This cover closes the rear of a warehouse robot's chassis.

- Datum: floor under the drive axle; x across, y rearward, z up.
- Adjoining covers end at y 298. The bumper below reaches z 100, x ±500 and y 800.
- M5 posts, tops at z 207: (±240, 340) and (±240, 650).
- Scanner, a 50 mm cube: y 733 to 783, from z 139, centred.
- Lamps in the end face at x ±401, z 198: two bars of 102 × 30 each, 6 apart.
- Stop button, M22, at (−440, 580).
- Controls fixed to the frame at y 695: one of 48 mm diameter at x −190, four of 29 mm from x −145 to −43. The cover must come off past them and the scanner.
- The front end wears the same outline without controls; there, machinery descends to z 229 near the middle.
- 300 rear and 300 front covers a year.

Six hundred covers a year of one outline suit vacuum-formed ABS: one cheap tool serves both ends, and a router cuts what differs. An injection tool nearly a metre wide would not pay.

The wall is 3 mm, and upright faces lean 3° so the sheet leaves the tool.

The machinery at the front holds the deck to z 210, yet the lamps reach 231. So only the two outer corners rise, as pods to 250. The stop button sits on one of them.

The scanner pokes out through the end face, so the cover cannot lift straight up. It slides back 38 mm first. The window round the controls is therefore 93 mm long: 48 for the largest control, 38 for the slide and 7 of clearance.

The lower edge stops at z 101, 1 mm above the bumper. Post holes are 7 mm for M5 screws, which takes up forming scatter.

CAD program (CadQuery, mm):

```python
"""Rear cover, drawn half a turn about z from the brief's datum: the end face points to -y, and the brief's (x, y) lies at (-x, -y).
CONSOLE_WINDOW keeps the brief's signs, and console_window() turns it."""

import math
import cadquery as cq

SIDES = (1, -1)
CASTOR_Y = 650
WALL, DRAFT, COVER_HOLE = 3, 3, 7  # upright walls lean by the forming tools' draft
LEAN = math.tan(math.radians(DRAFT))
COVER_Z, LEDGE_Z, DECK_Z, POD_Z = 101, 126, 210, 250
COVER_SPLIT = 300
LEDGE_X, LEDGE_Y, LEDGE_R, LEDGE_EDGE, LEDGE_COVE = 488, 786, 74, 6.5, 3.5
BODY_X, NOSE_Y, SWEEP, BODY_R, BODY_EDGE = 476, 757, 4, 18, 10
POD_FOOT, POD_TOP, POD_END, POD_TAIL = 324, 358, 545, 440
LAMP_X, LAMP_Z, LAMP_W, LAMP_BAR, LAMP_GAP, LAMP_KNEE, LAMP_BEVELS = 401, 198, 102, 30, 6, 6, (8, 19)  # blunt outward, pointed inward
WINDOW_W, WINDOW_H, WINDOW_Z = 86, 66, 166
STOP_AT = (440, -580)
STOP_D = 22
CONSOLE_WINDOW = ((-220, -22), (630, 723))

COVER_POSTS, NOSE_POSTS = [(240, -340), (-240, -340)], [(240, -CASTOR_Y), (-240, -CASTOR_Y)]


def outline(points):
    """A closed outline through corners (x, y) or (x, y, radius)."""
    shape = cq.Sketch().polygon([p[:2] for p in points + points[:1]])
    for p in points:
        if len(p) > 2 and p[2] > 0:
            shape = shape.reset().vertices(cq.selectors.NearestToPointSelector((p[0], p[1], 0))).fillet(p[2])
    return shape.reset().clean()


def both(half):
    """The corners of a half outline and their mirror images."""
    return half + [(-p[0], *p[1:]) for p in half[::-1] if p[0]]


def cover_body(inset, back):
    """The chassis' skin from one end to y = back: ledge, swept nose, deck and lamp pods."""
    low, sweep = COVER_Z - 10, math.radians(SWEEP)

    def ledge_plan(z):
        d = inset + (z - COVER_Z) * LEAN
        plan = outline(both([(LEDGE_X - d, d - LEDGE_Y, LEDGE_R - d), (LEDGE_X - d, back)]))
        return plan.moved(cq.Location((0, 0, z)))

    def wall_plan(z):
        d = inset + (z - LEDGE_Z) * LEAN
        nose = d / math.cos(sweep) - NOSE_Y
        plan = outline(both([(0, nose, 1500 - d), (BODY_X - d, nose + (BODY_X - d) * math.tan(sweep), BODY_R - inset), (BODY_X - d, back)]))
        return plan.moved(cq.Location((0, 0, z)))

    def is_wall(f):
        return abs(f.normalAt().z) < 0.1 and f.Center().y < back - 1

    deck, pod = DECK_Z - inset, POD_Z - inset
    shift = inset * math.tan(math.atan2(POD_Z - DECK_Z, POD_TOP - POD_FOOT) / 2)

    ledge = (
        cq.Workplane("XY")
        .placeSketch(ledge_plan(low), ledge_plan(LEDGE_Z - inset))
        .loft(ruled=True)
        .edges(">Z")
        .filter(lambda e: e.Center().y < back - 1)
        .fillet(LEDGE_EDGE - inset)
        .clean()
    )

    side = outline([(-900, low), (-900, pod), (-POD_END, pod, 80 - inset), (-POD_TAIL, deck, 80 + inset), (back, deck), (back, low)])
    valley = outline(both([(POD_FOOT + shift, deck, 14 + inset), (POD_TOP + shift, pod, 16 - inset), (POD_TOP + 20, pod), (POD_TOP + 20, 300)]))
    skin = (
        cq.Workplane("XY")
        .placeSketch(wall_plan(low + 5), wall_plan(POD_Z + 10))
        .loft(ruled=True)
        .intersect(cq.Workplane("YZ", origin=(-600, 0, 0)).placeSketch(side).extrude(1200))
        .cut(cq.Workplane("XZ").placeSketch(valley).extrude(900))
    )
    # the walls' upper rim
    skin = (
        skin.faces()
        .filter(is_wall)
        .edges()
        .filter(lambda e: e.BoundingBox().zmin > LEDGE_Z)
        .fillet(BODY_EDGE - inset)
        .clean()
    )
    # the cove where the walls meet the ledge
    return (
        skin.union(ledge)
        .faces()
        .filter(lambda f: is_wall(f) and f.BoundingBox().zmax > 190)
        .edges()
        .filter(lambda e: abs(e.Center().z - LEDGE_Z + inset) < 0.01)
        .fillet(LEDGE_COVE + inset)
        .clean()
    )


def lamp_bar(up, grow):
    """One of a lamp's two bars, grown all round; its blunt end lies toward +x."""
    near, far, wide, r = LAMP_GAP / 2 - grow, LAMP_GAP / 2 + LAMP_BAR + grow, LAMP_W / 2 + grow, 3.5 + grow
    corners = []
    for s, bevel in zip(SIDES, LAMP_BEVELS):
        slope = math.atan2(bevel, LAMP_BAR - LAMP_KNEE)
        knee = LAMP_GAP / 2 + LAMP_KNEE + grow * math.tan(slope / 2)
        corners += [(s * wide, up * near, r), (s * wide, up * knee, r), (s * (wide - (far - knee) * math.tan(slope)), up * far, r)][::s]
    return outline(corners)


def cover_windows():
    """The openings in an end cover's nose, as (x, z): the scanner's, then the lamps'."""
    scanner = outline(both([(WINDOW_W / 2, WINDOW_Z - WINDOW_H / 2, 6), (WINDOW_W / 2, WINDOW_Z + WINDOW_H / 2 - 2, 6)]))
    return [scanner] + [
        lamp_bar(up, 0.8).moved(cq.Location((s * LAMP_X, LAMP_Z, 0), (0, 0, 1), 90 - 90 * s))
        for s in SIDES
        for up in SIDES
    ]


def make_end_cover():
    back = 40 - COVER_SPLIT
    keep = cq.Workplane("XY", origin=(0, -COVER_SPLIT - 300, COVER_Z)).rect(1200, 600).extrude(300)
    windows = cq.Workplane("XZ", origin=(0, -800, 0)).placeSketch(*cover_windows()).extrude(-90)
    holes = (
        cq.Workplane("XY", origin=(0, 0, DECK_Z - 5))
        .pushPoints(COVER_POSTS + NOSE_POSTS)
        .circle(COVER_HOLE / 2)
        .extrude(10)
    )
    stop = cq.Workplane("XY", origin=(*STOP_AT, POD_Z - 5)).circle((STOP_D + 0.3) / 2).extrude(10)
    return (
        cover_body(0, back)
        .cut(cover_body(WALL, back))
        .intersect(keep)
        .cut(windows)
        .cut(holes)
        .cut(stop)
    )


def console_window():
    """The opening round the controls, as it lies in the rear cover."""
    (x0, x1), (y0, y1) = CONSOLE_WINDOW
    return outline([(-x, -y, 12) for x, y in ((x0, y0), (x1, y0), (x1, y1), (x0, y1))])


result = make_end_cover().cut(
    cq.Workplane("XY", origin=(0, 0, DECK_Z - 5)).placeSketch(console_window()).extrude(10)
)
```
